Design the closed end of a single-acting air cylinder that lifts a manipulator's link. The datum is the cylinder's axis and the end face of its barrel.

- Barrel: 160 mm bore, 170 mm outside, with a 3.5 mm long lead-in. The joint must be airtight at 8 bar.
- The piston's rubber buffer stops against this part, 12 mm inside the barrel.
- Four M12 tie rods on a 140 mm square end 20 mm behind the barrel's face.
- A mounting foot, 136 × 84 mm, bears 30 mm behind the barrel's face and takes the 16 kN thrust. Its four M10 screws stand 110 × 50 mm apart.
- A valve block, 80 × 44 mm, sits on the same face, centred 66 mm below the axis. It has an 11 mm airway with a 14 × 2 mm O-ring, between two M6 screws 66 mm apart.

Yearly need: 120.

Foot, valve and tie rods all end in this piece, so it is one solid block: 6061-T6, 180 mm square and 30 thick, with 20 mm corners. The square and holes are milled, and the spigot is turned. Aluminium keeps it near 3 kg; steel would weigh three times that.

The spigot is 159.9 mm across and 12 long, so its end is the piston's stop. Its O-ring groove starts 4 mm in, just past the barrel's lead-in, and has a 155 mm floor. A 3 mm cord is squeezed to 2.5 mm there.

The tie rods screw into M12 threads through the plate. At 8 bar each carries 4 kN on 20 mm of thread, long enough for aluminium. The M10 threads are 22 mm deep. They are blind: even the drill's point ends 29 mm deep, within the plate, so no air escapes through them.

The airway opens inside the bore, 71.5 mm from the axis at its outer edge. An 18 × 1.5 mm recess holds its O-ring.

The model, in CadQuery:

```python
"""Rear cap."""

import cadquery as cq

PITCH = {4: 0.7, 5: 0.8, 6: 1, 8: 1.25, 10: 1.5, 12: 1.75, 16: 2, 20: 2.5}
BORE = 160
CAP = 180
CAP_T = 30
CAP_R = 20
CAP_SPIGOT = 12
O_RING, O_GROOVE = (155, 3), (4, 4)  # bore, cord; above the cap's face, width
TIE_ROD_D = 12
TIE_ROD_PITCH = 140
BALANCER_Y = -66
BALANCER_SCREWS = 66
BALANCER_THREAD = 14
AIR_WAY = 11
PORT_SEAT = (18, 1.5)
FOOT_SCREWS = (110, 50)
FOOT_THREAD = 22


def turned(*points):
    """A turned piece about the z axis, from the (diameter, z) corners of half its section."""
    return (
        cq.Workplane("XZ")
        .polyline([(d / 2, z) for d, z in points])
        .close()
        .revolve(360, (0, 0, 0), (0, 1, 0))
    )


def tap_drill(size):
    return round(size - PITCH[size] + 0.01, 1)


def tapped_hole(size, depth, spare=3):
    """A blind thread above z = 0, drilled some pitches deeper, with the drill's point."""
    core, deep = tap_drill(size), depth + spare * PITCH[size]
    return turned((0, 0), (size, 0), (size, depth), (core, depth), (core, deep), (0, deep + 0.3 * core)).val()


def cap_blank():
    """z = 0 is the outer face; the spigot carries an O-ring."""
    spigot, low, top = BORE - 0.1, CAP_T + O_GROOVE[0], CAP_T + CAP_SPIGOT
    plate = cq.Workplane("XY").rect(CAP, CAP).extrude(CAP_T).edges("|Z").fillet(CAP_R)
    return plate.union(
        turned(
            (0, CAP_T), (spigot, CAP_T), (spigot, low), (O_RING[0], low), (O_RING[0], low + O_GROOVE[1]),
            (spigot, low + O_GROOVE[1]), (spigot, top - 1), (spigot - 2, top), (0, top),
        )
    )


foot_threads = (
    cq.Workplane("XY")
    .rarray(*FOOT_SCREWS, 2, 2)
    .eachpoint(tapped_hole(10, FOOT_THREAD).moved)
)
balancer_threads = (
    cq.Workplane("XY")
    .pushPoints([(-BALANCER_SCREWS / 2, BALANCER_Y), (BALANCER_SCREWS / 2, BALANCER_Y)])
    .eachpoint(tapped_hole(6, BALANCER_THREAD).moved)
)

result = (
    cap_blank()
    .faces("<Z").workplane(origin=(0, 0, 0))
    .rarray(TIE_ROD_PITCH, TIE_ROD_PITCH, 2, 2)
    .hole(TIE_ROD_D)
    .cut(foot_threads)
    .faces("<Z").workplane(origin=(0, BALANCER_Y, 0))
    .cboreHole(AIR_WAY, *PORT_SEAT)
    .cut(balancer_threads)
)
```
